- Eight identical pieces, 320 a year, go into the corners of a sheet steel table: four at floor level for the levelling feet, four under the lid to hold it down.
- Datum: the point where the inner faces of the two walls would meet, at 90°. The real corner has a 23 mm inner radius. One wall's sheet ends 58 mm from the datum.
- Lower places: an M12 foot stud stands 40 mm from both walls. The piece lies on the 2 mm floor sheet, and a locknut tightens under that sheet.
- Upper places: the lid lies on the piece. An M5 screw, 12 mm from both walls, reaches 7.8 mm below the lid.
- One upper piece also meets the top edge of a 12 mm backing plate, which stands against a wall from 24 mm outward.
- Load: a 400 kg machine rocking on two diagonal feet puts 400 x 9.81 / 2 = 2.0 kN on one stud.
- Dry laboratory, wiped with mild detergent.

The table's 2 mm floor cannot hold an M12 stud, so a thick plate is welded into each corner. It is laser-cut from S235, which welds readily, then drilled and tapped in a jig. It is powder coated with the table, after welding, with both threads plugged.

- **Thickness, 12 mm:** this gives the foot 12 / 1.75 = 6.9 threads. It also hides the tip of the lid's screw.
- **Outline, 58 x 58 mm:** it uses the full 58 mm of the shorter wall for weld. A 23 mm radius follows the table's corner.
- **Strength:** the stud stands 15.6 mm beyond the diagonal that joins the ends of the two welded sides. That section is 82 x 12 mm, so the stress is 2,000 x 15.6 / (82 x 12² / 6) = 16 MPa.
- **One piece for eight places:** every plate has both the M12 and the M5 hole, on its diagonal. It therefore fits any corner, either way up, and there is one blank and one jig. Each plate leaves one hole unused.

CAD program (CadQuery, mm):

```python
"""Corner plate."""

import cadquery as cq

SHEET = 2

TABLE_R = 25
RETURN = 60
PLATE_T = 12
FOOT_IN = 40
TOP_SCREW_IN = 12

side = RETURN - SHEET
plate = (
    cq.Workplane("XY")
    .box(side, side, PLATE_T, centered=False)
    .edges("|Z and <X and <Y")
    .fillet(TABLE_R - SHEET)
    .faces(">Z")
    .workplane(origin=(0, 0, 0))
    .moveTo(FOOT_IN, FOOT_IN)
    .hole(12)
    .moveTo(TOP_SCREW_IN, TOP_SCREW_IN)
    .hole(5)
)

result = plate
```
